At a robot leg's joint, two hubs, one each side, carry the torque from the drive's shaft to the fork around it. The peak is 27 N m for the pair.

Measure z from the drive's middle, outward along the shaft. The shaft ends at 27 in a 9.5 mm square with 2.1 mm corner radii, and has an M4 thread 12 deep. The bearing's inner ring, shoulder 15.8, has its face at 20; the gear case's opening is 20 across. A sensor ring, bore 15 with a 0.5 flat, sits at 22 to 25.

The fork's cheek has a 16 mm hole and its outer face at 37. M4 bushes lie 14 mm either side, with dowel tips 6 mm across and 1.3 high. On some joints a coupling stands on the hub, with a 3×2 peg 5.8 from the axis. Flat and peg lie square to the bushes' line. 38 a year.

The square is small for its torque, so I use 7075-T6. The hub is turned from bar, and then the flange, the square and the flat are milled.

A 15 mm nose passes the gear case and the sensor ring and bears on the inner ring at z = 20. From 26 on the hub is 16 mm, to fill the cheek's hole. The square socket ends at 27.5, half a millimetre past the shaft, so the central screw pulls the nose onto the bearing before the socket bottoms.

The flange is 4 mm thick and lies on the cheek. It only has to reach two screws, so it is a bar 12 mm wide and 40 long with a 20 mm eye. Sockets 1.5 deep on its underside take the dowel tips. With 13.5 N m on each hub and the tips 28 mm apart, each carries about 480 N, and the screws only clamp.

A hole 2.5 deep in the outer face takes the coupling's peg.

The model, in FreeCAD:

```python
"""Crank hub."""

import math

import FreeCAD as App
import Part
from FreeCAD import Vector

CLEAR = {2: 2.4, 3: 3.4, 4: 4.5}
SLIP = 0.04  # play of a pilot or spigot, taken off the shaft
TIP_D = 6
TIP_SOCKET = 1.5
OUTPUT_BEARING_WIDTH = 6  # 6901, sealed, 1.46 kN static
FLAT = 0.5
SHAFT_SHOULDER = 14
SHAFT_END = 27
SQUARE = 9.5
SQUARE_R = 2.1
BEARING_FACE = SHAFT_SHOULDER + OUTPUT_BEARING_WIDTH
FORK_W = 74
HUB_D, HUB_NOSE_D, HUB_STEP, CRANK_T, CRANK_W, CRANK_EYE_D, CRANK_R = 16, 15, 26, 4, 12, 20, 14
CRANK_FACE = FORK_W / 2 + CRANK_T
POCKET_R = 6.5
PEG_D = 3
PEG_L = 2
PEG_R = 5.8


def bore(d, depth, origin, direction=Vector(0, 0, -1)):
    return Part.makeCylinder(d / 2, depth, origin, direction)


def half_section(*points):
    """A profile of (diameter, z) points, to revolve about z."""
    profile = [Vector(d / 2, 0, z) for d, z in points]
    return Part.Face(Part.makePolygon(profile + profile[:1]))


def mill_flat(d, start, end, flat=FLAT):
    return Part.makeBox(d, d, end - start, Vector(-d / 2, d / 2 - flat, start))


CRANK_HOLES = [(-CRANK_R, 0), (CRANK_R, 0)]
HUB_PROFILE = [(HUB_NOSE_D - 0.8, BEARING_FACE), (HUB_NOSE_D, BEARING_FACE + 0.4), (HUB_NOSE_D, HUB_STEP), (HUB_D - SLIP, HUB_STEP + 0.5), (HUB_D - SLIP, FORK_W / 2)]
SQUARE_FLOOR = SHAFT_END + 0.5


def square_socket():
    depth = SQUARE_FLOOR - BEARING_FACE
    socket = Part.makeBox(SQUARE, SQUARE, depth, Vector(-SQUARE / 2, -SQUARE / 2, BEARING_FACE))
    upright = [e for e in socket.Edges if abs(e.BoundBox.ZLength - depth) < 0.01]
    return socket.makeFillet(SQUARE_R, upright)


def hub_with(flange):
    """z = 0 is the drive's middle: the nose bears on the inner ring, the flange on the fork's cheek. The flat or the peg's hole clocks a potentiometer."""
    section = half_section((0, BEARING_FACE), *HUB_PROFILE, (0, FORK_W / 2))
    hub = section.revolve(Vector(0, 0, 0), Vector(0, 0, 1), 360)
    hub = hub.fuse(flange.extrude(Vector(0, 0, CRANK_T))).removeSplitter()
    hub = hub.cut(square_socket())
    hub = hub.cut(mill_flat(HUB_NOSE_D, BEARING_FACE, HUB_STEP))
    hub = hub.cut(bore(CLEAR[4], CRANK_FACE, Vector(0, 0, CRANK_FACE)))
    hub = hub.cut(bore(PEG_D, PEG_L + 0.5, Vector(0, PEG_R, CRANK_FACE)))
    for x, y in CRANK_HOLES:
        origin = Vector(x, y, FORK_W / 2)
        hub = hub.cut(bore(CLEAR[4], CRANK_T, origin, Vector(0, 0, 1)))
        hub = hub.cut(bore(TIP_D, TIP_SOCKET, origin, Vector(0, 0, 1)))
    return hub.removeSplitter()


def crank_outline():
    """The arm and its eye, with the pockets between them rounded."""
    eye_r = CRANK_EYE_D / 2
    reach = eye_r + POCKET_R
    pocket_y = CRANK_W / 2 + POCKET_R
    pocket_x = math.sqrt(reach**2 - pocket_y**2)
    # the pocket's arc runs from the eye, through its middle, to the arm's side
    eye = (pocket_x * eye_r / reach, pocket_y * eye_r / reach)
    toward = Vector(-pocket_x, -pocket_y - reach, 0)
    middle = (pocket_x + POCKET_R * toward.x / toward.Length, pocket_y + POCKET_R * toward.y / toward.Length)
    side = (pocket_x, CRANK_W / 2)
    end = (CRANK_R, CRANK_W / 2)
    tip = (CRANK_R + CRANK_W / 2, 0)
    top = (0, eye_r)

    def at(point, i, j):
        return Vector(i * point[0], j * point[1], FORK_W / 2)

    # each half runs counterclockwise from one tip to the other
    edges = []
    for s in (1, -1):
        edges += [
            Part.Arc(at(end, s, -s), at(tip, s, s), at(end, s, s)).toShape(),
            Part.LineSegment(at(end, s, s), at(side, s, s)).toShape(),
            Part.Arc(at(side, s, s), at(middle, s, s), at(eye, s, s)).toShape(),
            Part.Arc(at(eye, s, s), at(top, s, s), at(eye, -s, s)).toShape(),
            Part.Arc(at(eye, -s, s), at(middle, -s, s), at(side, -s, s)).toShape(),
            Part.LineSegment(at(side, -s, s), at(end, -s, s)).toShape(),
        ]
    return Part.Face(Part.Wire(edges))


def make_crank_hub():
    return hub_with(crank_outline())


result = make_crank_hub()
Part.show(result)
```
